Each pivot of a lifting arm has a 29.97 mm pin through two steel cheeks with 30 mm holes, and this part closes one end of it: it keeps the pin in place and draws the cheek inwards against the bearings. The pin's end lies 3.5 mm below the cheek's outer face and has an M8 thread in its centre for a countersunk screw with a 17.9 mm head, which must not stand proud because people and hoses pass close by. With eight in every machine, 480 are needed a year.

To clamp the cheek, the part must touch the cheek before it touches the pin. Its spigot is therefore 3 mm long in a recess of 3.5 mm, and the last 0.5 mm is left for drawing up.

The head is 56 mm across, so it bears on a ring 13 mm wide round the hole. It is only 4 mm thick and stands out little. The screw's countersink is (17.9 - 9) / 2 = 4.5 mm deep, more than the head alone offers, and the spigot supplies the rest. At 29.77 mm the spigot also centres the part in the hole.

It is turned from C45 bar in one clamping and parted off. Zinc plating protects it where paint would crack under the screw.

CAD program (build123d, mm):

```python
"""Pin cap."""

from build123d import *

CLEAR = {4: 4.5, 5: 5.5, 6: 6.6, 8: 9, 10: 11, 12: 13.5, 16: 18}
PIN_D = 29.97
CAP_D = 56
CAP_T = 4
CAP_SPIGOT = 3


def cap_section(d):
    head = 17.92  # ISO 10642 M8
    return [(PIN_D - 1.2, -CAP_SPIGOT), (PIN_D - 0.2, 0.5 - CAP_SPIGOT), (PIN_D - 0.2, 0), (d, 0), (d, CAP_T - 1), (d - 2, CAP_T)], [(CLEAR[8], -CAP_SPIGOT), (CLEAR[8], CAP_T - (head - CLEAR[8]) / 2), (head, CAP_T)]


PIN_CAP = cap_section(CAP_D)


def turned(outside, inside=None):
    inside = inside or [(0, outside[0][1]), (0, outside[-1][1])]
    with BuildPart() as piece:
        with BuildSketch(Plane.XZ):
            Polygon(*[(d / 2, z) for d, z in outside + inside[::-1]], align=None)
        revolve(axis=Axis.Z)
    return piece.part


result = turned(*PIN_CAP)
```
